Three tubes of the drone's landing gear meet at each rear corner, all 16 mm outside. Design the fitting that joins them. Datum is the point where their axes cross.

- The cross tube comes horizontally from the craft's middle and ends 15 mm short of the datum.
- The leg goes down and outward, 40 degrees from vertical, and starts 16 mm from the datum.
- The rail comes horizontally from the front, runs through the datum and ends 11 mm behind it, where a rubber plug closes it.

In the hardest landing 140 N push up at the foot, 230 mm down the leg. Legs get bent and are changed in the field; the other two tubes stay for good. A battery slides past on the outer side, up to 14 mm in front of the datum. An arm passes 30 mm overhead. It all lives outdoors. 4,000 a year, as left and right are alike.

At the crossing the foot's 140 N act on a lever of 230 × sin 40° = 148 mm, so the fitting passes on 21 N m. I mill it from 6061, whose outline and bores need no mould and which takes adhesive and anodising well.

The body is 22 mm wide, as the rail's end asks, and stays 3 mm clear of the battery. Bores of 16.1 mm leave about 3 mm of wall and 0.1 mm for adhesive. The cross tube sits 28 mm deep and the leg 34 mm. Between these sockets and the rail's bore 7 to 8 mm of metal remain.

Cross tube and rail are bonded, each with a 4 mm spring pin that holds its place while the adhesive cures. The leg is only bolted, with two M4 bolts at 25 and 41 mm, so it can be changed. An 8 mm radius eases the inner bend, where the leg's moment turns the corner.

The part in CadQuery (millimetres):

```python
"""Rear knee."""

from math import cos, radians, sin, tan
import cadquery as cq

BOND = 0.1  # play of a bonded or bolted tube socket
LEAD = 0.5  # lead-in chamfers
SPRING_PIN_D = 4
PEG_HOLE = 4.2
LEG_LEAN = 40
LEG_D = 16
FITTING_W = 22
FITTING_CORNER = 6
KNEE_BACK, KNEE_END, KNEE_CROOK, LEG_TOP, LEG_BOLTS = -43, 50, 8, 16, (25, 41)
TEE_FLOOR = 15
TEE_PIN_AT = 26


def polar(r, angle, side=0):
    """The point r out along a direction, and side to the left of it."""
    c, s = cos(radians(angle)), sin(radians(angle))
    return (r * c - side * s, r * s + side * c)


def upright(point):
    """Selects the edge across the fitting at a corner of its side view."""
    return cq.selectors.NearestToPointSelector((point[0], 0, point[1]))


GEAR_SEAT = LEG_D + BOND
top = FITTING_W / 2
corner = FITTING_CORNER / 2

half = FITTING_W / 2
along = lambda n, s: polar(n, LEG_LEAN, -s)
crook, shin = along(-half, half * tan(radians(45 - LEG_LEAN / 2))), (half, half * tan(radians(LEG_LEAN / 2)))

down = (sin(radians(LEG_LEAN)), 0, -cos(radians(LEG_LEAN)))  # down the leg
outward = (cos(radians(LEG_LEAN)), 0, sin(radians(LEG_LEAN)))  # square to the leg
end_x, end_z = along(0, KNEE_END)
face_x, face_z = along(half, 0)
leg_end = cq.Plane(origin=(end_x, 0, end_z), xDir=(0, 1, 0), normal=down)
leg_face = cq.Plane(origin=(face_x, 0, face_z), xDir=down, normal=outward)

fitting = (
    cq.Workplane("XZ")
    .polyline([(KNEE_BACK, top), (KNEE_BACK, -half), crook, along(-half, KNEE_END), along(half, KNEE_END), shin, (half, top)])
    .close()
    .extrude(half, both=True)
    .edges(upright(crook)).fillet(KNEE_CROOK)
    .edges(upright((half, top))).fillet(corner)
    .edges(upright(shin)).fillet(KNEE_CROOK)
)
fitting = (
    fitting
    .copyWorkplane(cq.Workplane("ZY", origin=(KNEE_BACK, 0, 0)))
    .cskHole(GEAR_SEAT, GEAR_SEAT + 2 * LEAD, 90, -KNEE_BACK - TEE_FLOOR)
    .copyWorkplane(cq.Workplane(leg_end))
    .cskHole(GEAR_SEAT, GEAR_SEAT + 2 * LEAD, 90, KNEE_END - LEG_TOP)
    .copyWorkplane(cq.Workplane("XZ", origin=(0, -half, 0)))
    .cskHole(GEAR_SEAT, GEAR_SEAT + 2 * LEAD, 90)
    .copyWorkplane(cq.Workplane("ZX", origin=(0, half, 0)))
    .cskHole(GEAR_SEAT, GEAR_SEAT + 2 * LEAD, 90)
    .copyWorkplane(cq.Workplane(leg_face))
    .pushPoints([(s, 0) for s in LEG_BOLTS])
    .hole(PEG_HOLE, FITTING_W)
    .copyWorkplane(cq.Workplane("XY", origin=(0, 0, top)))
    .hole(SPRING_PIN_D)
    .copyWorkplane(cq.Workplane("XZ", origin=(-TEE_PIN_AT, -half, 0)))
    .hole(SPRING_PIN_D)
)

result = fitting
```
